Crossbeam that guides a 20 kg head over a precision stage. Datum: middle of the front face's lower edge; x back, z up.

- Front: two rails, 620 long and 20 wide, at z = 40 and 168; ten M5 each at 60 pitch. The head plate passes 30 in front.
- Ball screw between the rails, 28 from its supports' seat. Supports, 48 high and 70 wide, at y = -272 and 280; 60 mm square servo from y = -377 outward.
- Underside: two granite columns, 98 deep from x = 0 and 130 wide, centred at y = ±395. At each, two M12 x 200 bolts from above at x = 57, y = ±349 and ±419, and an 8 mm dowel at y = ±384.
- Sag under the head: below 1 µm.
- A person may push 500 N at the top, at the middle or an end.
- Room: y within ±470.
- Rooms at 20 ± 2 °C; 40 needed a year.

Sag decides the section. At 106 x 208, with only 84 counted behind the channel, granite gives 196 N x 790³ / (48 x 70,000 x 6.3e7) = 0.5 µm. Granite also grows with the columns. The 920 length ends flush with their outer sides.

The block is diamond-milled, and the rail face and underside are ground and lapped square to each other.

A channel 106 wide and 22 deep runs the full length. In it the screw supports reach 26 from the face, 4 behind the head plate. At the motor end its floor drops 3 more, so the servo clears the stone by 1. The price is a narrow land: the M5 seats keep 5 mm of stone beside the channel.

Bolt heads sit in counterbores 35 deep, leaving 173 of stone under compression. A 25 mm shoulder at each mouth takes a cover plug. Seats for bonded inserts in the front take the rails and screw supports; further ones in the front, top and ends wait for a motor bracket, end stops, covers and cable chains.

The part in CadQuery (millimetres):

```python
"""Beam. Origin: the middle of the rail face's lower edge."""

import cadquery as cq

EDGE = 2  # chamfer on the stones' outer edges
LIP = 1  # chamfer on the channel's lips
LEAD_IN = 0.5  # chamfer on seats
CHANNEL_W = 106  # room for the buyer's ball screw
BUFFER_PITCH = 24
SUPPORT_SPAN, SUPPORT_PITCH = 54, 15  # feet of BK15 and BF15 ball screw supports: 6.6 holes for M6, centre height 28
MOTOR_OFFSET, MOTOR_PITCH = 77, 30  # motor bracket beyond the fixed support
MOTOR_BAY_OFFSET, MOTOR_BAY_DEPTH, MOTOR_BAY_R = 105, 3, 12  # the floor steps down behind the bracket, 1 clear of a 60 square servo
BEAM_D, BEAM_L, BEAM_H = 106, 920, 208
BEAM_CHANNEL_DEPTH = 22
BEAM_BOLT_X, BEAM_BOLT_Y, BEAM_BOLT_PITCH = 57, 384, 70  # x from the front face
BEAM_TOP_X, BEAM_TOP_Y, BEAM_TOP_PITCH = 56, 390, 54
BEAM_CHAIN_Y, BEAM_CHAIN_PITCH = -212, 21
BEAM_END_GRID = (64, 168)
BEAM_COVER_PITCH, BEAM_COVER_SPAN = 256, 186
BEAM_BUFFER_Y = 345
BEAM_FIXED_Y, BEAM_FLOATING_Y = -272, 280
INSERTS = {  # diameter, length
    "Insert M4": (9.8, 16),
    "Insert M5": (11.8, 20),
    "Insert M6": (12.8, 27),
    "Slim insert M6": (10.8, 30),  # leaves 4 of stone between a BK15's screws
}
BOND_GAP = 0.1  # epoxy, a side
SUNK = 0.3  # inserts lie below the lapped face, so that rails bear on stone
BOLT_HOLE_D, BOLT_BORE_D = 14, 22
BEAM_BORE_DEPTH = 35
PLUG_D, PLUG_H, PLUG_PLAY = 24.8, 6, 0.1
BUSH_D = 14.8
BUSH_L = 20
RAIL_HOLES = 10
RAIL_PITCH = 60
BEAM_GAUGE = 128
SIDES = (-1, 1)
UP = (0, 0, 1)
DOWN = (0, 0, -1)
FRONT = (-1, 0, 0)
NEAR = (0, -1, 0)
FAR = (0, 1, 0)


def grid(pitch_u, pitch_v, count_u=2, count_v=2, at=(0, 0)):
    """A centred rectangular pattern of points."""
    return [(at[0] + (i - (count_u - 1) / 2) * pitch_u, at[1] + (j - (count_v - 1) / 2) * pitch_v)
            for j in range(count_v) for i in range(count_u)]


SEAT_SIZES = {name: (d + 2 * BOND_GAP, length + SUNK) for name, (d, length) in INSERTS.items()} | {
    "Guide bush": (BUSH_D + 2 * BOND_GAP, BUSH_L + SUNK),
    "Bolt plug": (PLUG_D + 2 * PLUG_PLAY, PLUG_H + SUNK),
}
BEAM_BOLTS = [p for side in SIDES for p in grid(0, BEAM_BOLT_PITCH, 1, at=(BEAM_BOLT_X, side * BEAM_BOLT_Y))]
BEAM_DOWELS = [(BEAM_BOLT_X, side * BEAM_BOLT_Y) for side in SIDES]
BEAM_RAIL_SCREWS = grid(RAIL_PITCH, BEAM_GAUGE, RAIL_HOLES)


def level(z, points):
    return [(x, y, z) for x, y in points]


def upright(y, points):
    return [(x, y, z) for x, z in points]


def beam_face(x, points):
    return [(x, y, BEAM_H / 2 + z) for y, z in points]


BEAM_BAY_Y = BEAM_FIXED_Y - MOTOR_BAY_OFFSET
BEAM_SEATS = [  # piece, facing, points
    ("Insert M5", FRONT, beam_face(0, BEAM_RAIL_SCREWS)),
    *[("Insert M4", FRONT, beam_face(0, grid(BUFFER_PITCH, BEAM_GAUGE, at=(side * BEAM_BUFFER_Y, 0)))) for side in SIDES],
    ("Insert M4", FRONT, beam_face(0, grid(BEAM_COVER_PITCH, BEAM_COVER_SPAN, 4))),
    ("Slim insert M6", FRONT, beam_face(BEAM_CHANNEL_DEPTH, grid(SUPPORT_PITCH, SUPPORT_SPAN, at=(BEAM_FIXED_Y, 0)))),
    ("Slim insert M6", FRONT, beam_face(BEAM_CHANNEL_DEPTH, grid(0, SUPPORT_SPAN, 1, at=(BEAM_FLOATING_Y, 0)))),
    ("Insert M5", FRONT, beam_face(BEAM_CHANNEL_DEPTH, grid(MOTOR_PITCH, SUPPORT_SPAN, at=(BEAM_FIXED_Y - MOTOR_OFFSET, 0)))),
    *[("Insert M6", UP, level(BEAM_H, grid(BEAM_TOP_PITCH, BEAM_TOP_PITCH, at=(BEAM_TOP_X, side * BEAM_TOP_Y)))) for side in SIDES],
    ("Insert M4", UP, level(BEAM_H, grid(BEAM_CHAIN_PITCH, 0, 2, 1, at=(BEAM_TOP_X, BEAM_CHAIN_Y)))),
    *[("Insert M6", (0, side, 0), upright(side * BEAM_L / 2, grid(*BEAM_END_GRID, at=(BEAM_D / 2, BEAM_H / 2)))) for side in SIDES],
    ("Guide bush", DOWN, level(0, BEAM_DOWELS)),
    ("Bolt plug", UP, level(BEAM_H, BEAM_BOLTS)),
]


def bore_seats(stone, patterns):
    """Blind, flat-bottomed seats with a lead-in in the stone."""
    for piece, facing, points in patterns:
        seat = seat_shape(*SEAT_SIZES[piece]).val()
        seats = [seat.moved(cq.Plane(p, normal=facing).location) for p in points]
        stone = stone.cut(cq.Compound.makeCompound(seats))
    return stone


def seat_shape(d, depth, lead_in=LEAD_IN):
    return (
        cq.Workplane("XZ")
        .polyline([(0, 0), (0, -depth), (d / 2, -depth), (d / 2, -lead_in), (d / 2 + lead_in, 0)])
        .close()
        .revolve(360, (0, 0, 0), (0, 1, 0))
    )


def sink_motor_bay(stone, floor_end, length):
    """Lowers the end of a channel in the stone; floor_end lies on the floor at that end, with x along the channel."""
    bay = cq.Sketch().rect(2 * length, CHANNEL_W).vertices().fillet(MOTOR_BAY_R).reset()
    return stone.cut(cq.Workplane(floor_end).placeSketch(bay).extrude(-MOTOR_BAY_DEPTH))


def channel_outline(depth):
    """Section of a screw channel with chamfered lips, below the face at v = 0."""
    half = [(CHANNEL_W / 2, -depth), (CHANNEL_W / 2, -LIP), (CHANNEL_W / 2 + LIP, 0)]
    return half + [(-u, v) for u, v in reversed(half)]


beam = (
    cq.Workplane("XY")
    .box(BEAM_D, BEAM_L, BEAM_H, centered=(False, True, False))
    .edges("|X").chamfer(EDGE)
    .faces("<X or >X").edges().chamfer(EDGE)
)
channel = (
    cq.Workplane(cq.Plane((0, 0, BEAM_H / 2), xDir=UP, normal=NEAR))
    .polyline(channel_outline(BEAM_CHANNEL_DEPTH))
    .close()
    .extrude(BEAM_L / 2, both=True)
)
beam = beam.cut(channel)
beam = sink_motor_bay(
    beam,
    cq.Plane((BEAM_CHANNEL_DEPTH, -BEAM_L / 2, BEAM_H / 2), xDir=FAR, normal=FRONT),
    BEAM_L / 2 + BEAM_BAY_Y,
)
beam = (
    beam.copyWorkplane(cq.Workplane("XY", origin=(0, 0, BEAM_H)))
    .pushPoints(BEAM_BOLTS)
    .cboreHole(BOLT_HOLE_D, BOLT_BORE_D, BEAM_BORE_DEPTH)
)
beam = bore_seats(beam, BEAM_SEATS)

result = beam
```
